Inside a robot's right forearm, a frame joins the turning joint below the elbow to the wrist servo and shapes the silicone glove, 2 thick, that is pulled over it. Measured up from the wrist's axis, the joint's spindle ends at 146 with a head of 26 diameter and four M3 threads on a circle of 16; the servo's case fills 26 across (11.5 toward the thumb, 14.5 away from it), 20 front to back and 24 up from the axis, with two M2 threads, 16 apart, in its back at 19, the palm's fork swings round the axis at a radius of 9, and a fixed cuff of 66.4 bore surrounds the glove's upper end. The joint turns 80° each way while the hand's cables, at a radius of 22, stand still; a servo board of 46 × 24 sits inside and sends five finger leads, 1.5 thick, down past the servo's front, the wrist gives at most 1.5 N m, and 100 are needed a year.

Pocket, shell and cable ways in one light piece mean nylon powder printing. The outside follows the forearm with a wall of 2, and ends in a lip of 59.4 for the glove to hook over. With the glove on, 1.5 stays free inside the cuff.

The servo sits 18 deep in its pocket, cut back round the palm's fork and slit 10 wide in front for the finger leads, which leaves 16 of the case's width bearing there. With about 12 between the reactions, 1.5 N m presses on the pocket with some 125 N.

The cables pass the end plate in an arc slot 9 wide that spans 190°, more than the 160° of turning. That leaves the hub a single spoke, so the plate is 14 deep there, and two gussets, 4 thick, tie it to the shell on both sides of the board.

The hub has a recess of 26.2 that centres it on the spindle. Its four screws go in from inside, through the window that also admits the board.

The model, in CadQuery:

```python
"""Right forearm frame."""

import math
import cadquery as cq

FOREARM = 240
CLEAR = {2: 2.4, 3: 3.4}
SMALL_PILOT = 1.7
WASHERS = {3: (3.2, 7, 0.5)}
MINI_SERVO = (34, 26)
SERVO_W = 20
HORN_T = 3
SWIVEL_L = 29
SWIVEL_HEAD = 26
SWIVEL_PCD = 16
SWIVEL_PILOT = 2
TURN_Z = -65  # the forearm servo's output face below the elbow
WRIST_OUT, FRAME_END, FRAME_LIP, SKIN = 14.5, 138, 59.4, 2
WRIST_MOUTH, WRIST_FORK_R = 6, 9  # the frame's pocket reaches this near to the wrist's axis, so that it grips half of the servo's length
ARM_SKIN = [(0, -23.5, 25, -17, 17, 2.6), (30, -23, 23, -18, 18, 2.5), (70, -25, 25, -21, 21, 2.2),
            (100, -28.5, 28.5, -26.5, 26.5, 2), (126, -31, 31, -31, 31, 2), (FRAME_END + SKIN, -31, 31, -31, 31, 2)]


def block(x0, x1, y0, y1, z0, z1):
    return cq.Workplane("XY").box(x1 - x0, y1 - y0, z1 - z0, centered=False).translate((x0, y0, z0))


def even(rows, step):
    """Rows at even steps, on curves that pass through the given ones and never overshoot them."""
    gaps = [math.hypot(b[0] - a[0], max(abs(v - u) for u, v in zip(a[1:5], b[1:5]))) for a, b in zip(rows, rows[1:])]
    rates = [[(v - u) / h for u, v in zip(a, b)] for a, b, h in zip(rows, rows[1:], gaps)]
    slopes = [rates[0], *([2 * p * q / (p + q) if p * q > 0 else 0 for p, q in zip(a, b)] for a, b in zip(rates, rates[1:])), rates[-1]]
    run, out = [0], []
    for gap in gaps:
        run.append(run[-1] + gap)
    count = max(round(run[-1] / step), 4)
    for i in range(count + 1):
        s = i * run[-1] / count
        k = min(sum(r <= s for r in run) - 1, len(gaps) - 1)
        t, h = (s - run[k]) / gaps[k], gaps[k]
        out.append([(1 + 2 * t) * (1 - t) ** 2 * a + t * (1 - t) ** 2 * h * p + t * t * (3 - 2 * t) * b + t * t * (t - 1) * h * q
                    for a, b, p, q in zip(rows[k], rows[k + 1], slopes[k], slopes[k + 1])])
    return out


def girth(row, count):
    """Points round one row, from the middle of the back."""
    z, x0, x1, y0, y1, n = row
    points = []
    for k in range(count):
        t = 2 * math.pi * k / count
        u, v = -math.sin(t), math.cos(t)
        r = (abs(u) ** n + abs(v) ** n) ** (-1 / n)
        points.append(cq.Vector((x0 + x1 + (x1 - x0) * r * u) / 2, (y0 + y1 + (y1 - y0) * r * v) / 2, z))
    return points


def body(rows, wall, step=22, count=20):
    """The smooth room inside a wall whose outside runs through rows; it reaches 1 past the bottom and the top."""
    rings = [girth(row, count) for row in even(rows, step)]
    wires = []
    for j, ring in enumerate(rings):
        below, above = rings[max(j - 1, 0)], rings[min(j + 1, len(rings) - 1)]
        shift = -1 if j == 0 else 1 if j == len(rings) - 1 else 0
        inner = []
        for k, p in enumerate(ring):
            out = (ring[(k + 1) % count] - ring[k - 1]).cross(cq.Vector(0, 0, 1)).normalized()
            slope = (above[k] - below[k]).dot(out) / (above[k].z - below[k].z)
            inner.append(p + out * (slope * shift - wall * min(math.hypot(1, slope), 2.6)) + cq.Vector(0, 0, shift))
        edge = cq.Edge.makeSpline(inner, periodic=True, parameters=list(range(count + 1)))
        wires.append(cq.Wire.assembleEdges([edge]))
    return cq.Workplane(obj=cq.Solid.makeLoft(wires))


def arc_slot(r, width, start, size):
    """A round-ended slot along an arc about the origin, as a closed wire at FRAME_END."""
    def polar(radius, angle, along=0):
        c, s = math.cos(math.radians(angle)), math.sin(math.radians(angle))
        return radius * c - along * s, radius * s + along * c

    w, middle, end = width / 2, start + size / 2, start + size
    return (
        cq.Workplane("XY", origin=(0, 0, FRAME_END))
        .moveTo(*polar(r + w, start))
        .threePointArc(polar(r + w, middle), polar(r + w, end))
        .threePointArc(polar(r, end, w), polar(r - w, end))
        .threePointArc(polar(r - w, middle), polar(r - w, start))
        .threePointArc(polar(r, start, -w), polar(r + w, start))
        .close()
    )


FRAME_TOP = FOREARM + TURN_Z
BOARD_Y, BOARD_Z = 11, 98
SMALL_BOARD_HOLES = [(0, BOARD_Z - 19), (0, BOARD_Z + 19)]
FRAME_GRIP, CABLE_SLOT_R, CABLE_SLOT_W = 7, 22, 9
END_PLATE_T, GUSSET_X, GUSSET_T = 14, 12.5, 4  # the slot leaves the hub one spoke, which is therefore deep, and ribbed to the shell on both sides of the board


def make_left_forearm_frame():
    half = SERVO_W / 2
    seat, top, under = FRAME_TOP - SWIVEL_L, FRAME_END, FRAME_END - END_PLATE_T

    room = body(ARM_SKIN, SKIN + 2.6).intersect(block(-40, 40, -40, 40, 29, under))
    for x in (-GUSSET_X - GUSSET_T, GUSSET_X):
        room = room.cut(
            cq.Workplane("YZ", origin=(x, 0, 0))
            .polyline([(2, under), (30, under), (30, 70), (16, 70)]).close()
            .extrude(GUSSET_T)
        )
    room = room.cut(cq.Workplane("XZ", origin=(0, BOARD_Y, 0)).pushPoints(SMALL_BOARD_HOLES).circle(3).extrude(-30))

    lip_r, hub_r, head_r = FRAME_LIP / 2, 33 / 2, (SWIVEL_HEAD + 0.2) / 2
    rim = seat + SWIVEL_PILOT
    end_plate = (
        cq.Workplane("XZ")
        .polyline([
            (0, top - 10), (lip_r - 1.5, top - 10), (lip_r, top - 8.5),
            (lip_r, top - 0.5), (lip_r - 0.5, top), (hub_r, top), (hub_r, rim),
            (head_r + 0.5, rim), (head_r, rim - 0.5), (head_r, seat), (0, seat),
        ])
        .close()
        .revolve(360, (0, 0, 0), (0, 1, 0))
    )
    frame = (
        body(ARM_SKIN, SKIN + 0.6)
        .intersect(block(-40, 40, -40, 40, WRIST_MOUTH, top - 2))
        .union(end_plate)
        .cut(room)
    )

    frame = frame.cut(block(-14.7, WRIST_OUT - HORN_T + 0.2, -half - 0.2, half, 0, MINI_SERVO[0] - half + 0.2))
    frame = frame.cut(cq.Workplane("YZ").circle(WRIST_FORK_R + 1).extrude(30, both=True))  # room for the palm's fork
    frame = frame.cut(cq.Workplane("XY", origin=(0, 0, 20)).circle(20.6 / 2).extrude(15))
    frame = frame.cut(block(-14.7, 0, -8, 0, 20, 35))  # way to the wrist servo's socket
    frame = frame.cut(block(-14, 14, -40, 0, 68, under - 1))  # window for the servo board

    # the wrist servo's screws
    screws = [(WRIST_OUT - HORN_T - z, MINI_SERVO[0] - 15) for z in (5, 21)]
    frame = frame.cut(cq.Workplane("XZ", origin=(0, half - 1, 0)).pushPoints(screws).circle(CLEAR[2] / 2).extrude(-3))
    frame = frame.cut(cq.Workplane("XZ", origin=(0, half + 2, 0)).pushPoints(screws).circle(4.4 / 2).extrude(-38))

    # where the frame is screwed to the turning joint's spindle
    for d, z, depth in ((WASHERS[3][1] + 1, seat - FRAME_GRIP, 20), (CLEAR[3], seat, FRAME_GRIP)):
        frame = frame.cut(
            cq.Workplane("XY", origin=(0, 0, z))
            .polarArray(SWIVEL_PCD / 2, 45, 360, 4)
            .circle(d / 2)
            .extrude(-depth)
        )

    # the hand's cables stand still in this slot, which is longer than the twist
    frame = frame.cut(arc_slot(CABLE_SLOT_R, CABLE_SLOT_W, 175, 190).extrude(-END_PLATE_T))
    frame = frame.cut(block(-5, 5, -20, -8, 0, 36))  # way for the finger leads
    return frame.cut(
        cq.Workplane("XZ", origin=(0, BOARD_Y - 0.5, 0))
        .pushPoints(SMALL_BOARD_HOLES)
        .circle(SMALL_PILOT / 2)
        .extrude(-6.5)
    )


result = make_left_forearm_frame().mirror("YZ")
```
